- Carries a robot's flange gear and swings between two fork cheeks 54 mm apart. Datum: where the swing axis J5 crosses the flange axis J6.
- Left, on J5: gear output 22 mm across, face at 19 mm; six M3 and a 2 mm pin on a 14 mm circle, the screws driven from the right; housing nose 36 mm across.
- Right, on J5: a journal piece seats at 25 mm with a 23 mm spigot 4 mm long and four M2.5 screws on a 29 mm circle.
- Origin: at J5 = 90° a 4 mm gauge pin comes through the right cheek into this piece, 21 mm toward its front and 20 mm toward its underside from the datum.
- Front, on J6: gear flange 48 mm across, back face at 37.5 mm, pilot 36 mm, six M2.5 and a 2.5 mm pin on a 42 mm circle.
- Inside: two greased mitre gears of module 1 with 20 teeth, reaching 20 mm from the centre along each axis.
- Loads: 11 N m about J5, 8.3 N m about J6, both peaks.
- Dry indoor air; 400 a year.

Three bores must meet at one point, and the mitre gears' mesh depends on it. The piece is small and solid enough to mill from a 6061-T6 block in three set-ups, from left, right and front, with the grease hole drilled and tapped from below in a jig; a casting would need all the same cuts.

It is 50 mm wide, 2 mm clear of each cheek. The back is rounded to 25 mm about J5 and the nose is milled round to the gear's 48 mm.

From the right I mill a 22.5 mm room through to a 4 mm web, which takes the J5 output screws; a driver reaches them through that room. Its mouth is bored to 23 mm for the journal. From the front a 36 mm pilot takes the J6 gear, with a 24 mm way behind it for the mitre gear.

A tapped M4 hole from below leads to the mesh for grease and is shut by a screw.

The part in FreeCAD (millimetres):

```python
"""Wrist body."""

import math
import FreeCAD as App
import Part
from FreeCAD import Vector

LEAD = 0.5  # lead-in chamfers
DOWEL = 5
ORIGIN_PIN = 4
PITCH = {2.5: 0.45, 3: 0.5, 4: 0.7, 5: 0.8, 6: 1, 8: 1, 10: 1}  # M8 and M10 are fine threads
CLEAR = {2.5: 2.9, 3: 3.4, 4: 4.5, 5: 5.5, 6: 6.6, 8: 9}
CENTRE = [(0, 0)]


def polar(radius, angle):
    return radius * math.cos(math.radians(angle)), radius * math.sin(math.radians(angle))


def ring(count, diameter):
    """A bolt circle; it straddles the first axis."""
    first = 180 / count
    return [polar(diameter / 2, first + 360 * k / count) for k in range(count)]


class Gear:
    """A sealed strain wave unit. Its flange lies under z = 0 and its output looks along +z."""

    def __init__(self, flange, thick, circle, count, screw, pilot, front, output, out_circle, out_count, out_screw):
        self.flange = flange
        self.thick = thick
        self.circle = circle
        self.count = count
        self.screw = screw
        self.pilot = pilot
        self.front = front
        self.output = output
        self.out_circle = out_circle
        self.out_count = out_count
        self.out_screw = out_screw

    @property
    def pin(self):
        """The pin that clocks the flange, midway between two screws."""
        return polar(self.circle / 2, 720 / self.count)


GEAR_11 = Gear(flange=48, thick=4, circle=42, count=6, screw=2.5, pilot=36, front=16, output=22,
               out_circle=14, out_count=6, out_screw=3)
RECESS = 2  # depth of the pilot that takes a gear's output
PIN_LENGTH = 3
J5_LEVEL = 35
J5_ORIGIN = (21, -20)
WRIST_HALF, J6_LEVEL, WRIST_BORE = 25, 41.5, 23
WRIST_NOSE = J6_LEVEL - GEAR_11.thick
JOURNAL_CIRCLE = 29


def way(side):
    return Vector(*(float(side[0] + "1") * (side[1] == axis) for axis in "XYZ"))


def place(axis, level, spot):
    u, v = spot
    return {"X": Vector(level, u, v), "Y": Vector(u, level, v), "Z": Vector(u, v, level)}[axis]


def holes(side, level, spots, d, depth, how="drill", through=False):
    """Holes that enter from a side at a level. how: drill, tap, ream, mill or bore."""
    r = d / 2
    section = [(0, 0), (r + LEAD, 0), (r, -LEAD)] if how == "bore" else [(0, 0), (r, 0)]
    section.append((r, -depth))
    if how == "tap" and not through:
        core, run_out = r - PITCH[d] / 2, 3 * PITCH[d]
        section += [(core, -depth), (core, -depth - run_out)]
        depth += run_out + 0.6 * core
    elif how in ("drill", "ream") and not through:
        depth += 0.6 * r
    section += [(0, -depth), (0, 0)]
    profile = Part.Face(Part.makePolygon([Vector(x, 0, z) for x, z in section]))
    tool = profile.revolve(Vector(0, 0, 0), Vector(0, 0, 1), 360)

    turn = App.Rotation(Vector(0, 0, 1), way(side))
    tools = []
    for spot in spots:
        placed = tool.copy()
        placed.Placement = App.Placement(place(side[1], level, spot), turn)
        tools.append(placed)
    return tools


def output_seat(gear, side, mouth, face, wall):
    """Room for a gear's nose, then pilot, screw holes and pin hole for its output at the level face."""
    floor = face + RECESS * float(side[0] + "1")
    return [
        *holes(side, mouth, CENTRE, gear.pilot + 2, abs(mouth - floor), "mill"),  # room for the gear
        *holes(side, floor, CENTRE, gear.output, RECESS, "bore"),  # output pilot H7
        *holes(side, face, ring(gear.out_count, gear.out_circle), CLEAR[gear.out_screw], wall, through=True),  # output screws
        *holes(side, face, [polar(gear.out_circle / 2, 0)], gear.out_screw - 1, wall, "ream", True),  # output pin
    ]


def flange_seat(gear, side, face, thread):
    """Blind screw holes and pin hole for a gear's flange."""
    return [
        *holes(side, face, ring(gear.count, gear.circle), gear.screw, thread, "tap"),  # gear screws
        *holes(side, face, [gear.pin], gear.screw, PIN_LENGTH + 1.5, "ream"),  # gear pin
    ]


def datum_bore(face, wall):
    """Reamed with a gear's output pilot; the journal's bore opposite is set up on it."""
    return holes("+Y", face, CENTRE, DOWEL, wall, "ream", True)


J5_FACE = J5_LEVEL - GEAR_11.front
J5_SCREW_SEAT = J5_FACE - 4
WRIST_SHOULDER = 26
WRIST_CUTS = [
    *output_seat(GEAR_11, "+Y", WRIST_HALF, J5_FACE, 5),
    *datum_bore(J5_FACE, 5),
    # J5 origin pin
    *holes("-Y", -WRIST_HALF, [J5_ORIGIN], ORIGIN_PIN, 6, "ream"),
    # gear room
    *holes("-Y", -WRIST_HALF, CENTRE, WRIST_BORE - 0.5, WRIST_HALF + J5_SCREW_SEAT, "mill"),
    # journal pilot H7
    *holes("-Y", -WRIST_HALF, CENTRE, WRIST_BORE, 5, "bore"),
    # journal screws
    *holes("-Y", -WRIST_HALF, ring(4, JOURNAL_CIRCLE), 2.5, 6, "tap"),
    # J6 gear pilot H7
    *holes("+X", WRIST_NOSE, CENTRE, GEAR_11.pilot, 4.5, "bore"),
    # way for the mitre gear
    *holes("+X", WRIST_NOSE - 4.5, CENTRE, WRIST_BORE + 1, WRIST_NOSE - 4.5, "mill"),
    *flange_seat(GEAR_11, "+X", WRIST_NOSE, thread=8.5),
]
# grease plug of the mitre gears
WRIST_JIG = holes("-Z", -WRIST_HALF, [(10, -8)], 4, 19, "tap", True)

arc = Part.Arc(
    Vector(0, -WRIST_HALF, -WRIST_HALF),
    Vector(-WRIST_HALF, -WRIST_HALF, 0),
    Vector(0, -WRIST_HALF, WRIST_HALF),
).toShape()
sides = Part.makePolygon([
    Vector(0, -WRIST_HALF, WRIST_HALF),
    Vector(WRIST_SHOULDER, -WRIST_HALF, WRIST_HALF),
    Vector(WRIST_SHOULDER, -WRIST_HALF, -WRIST_HALF),
    Vector(0, -WRIST_HALF, -WRIST_HALF),
])
wrist = Part.Face(Part.Wire([arc] + sides.Edges)).extrude(Vector(0, 2 * WRIST_HALF, 0))
nose = Part.makeCylinder(GEAR_11.flange / 2, WRIST_NOSE - WRIST_SHOULDER, Vector(WRIST_SHOULDER, 0, 0), Vector(1, 0, 0))
wrist = wrist.fuse(nose).removeSplitter()
for tool in WRIST_CUTS + WRIST_JIG:
    wrist = wrist.cut(tool)

result = wrist.removeSplitter()
Part.show(result)
```
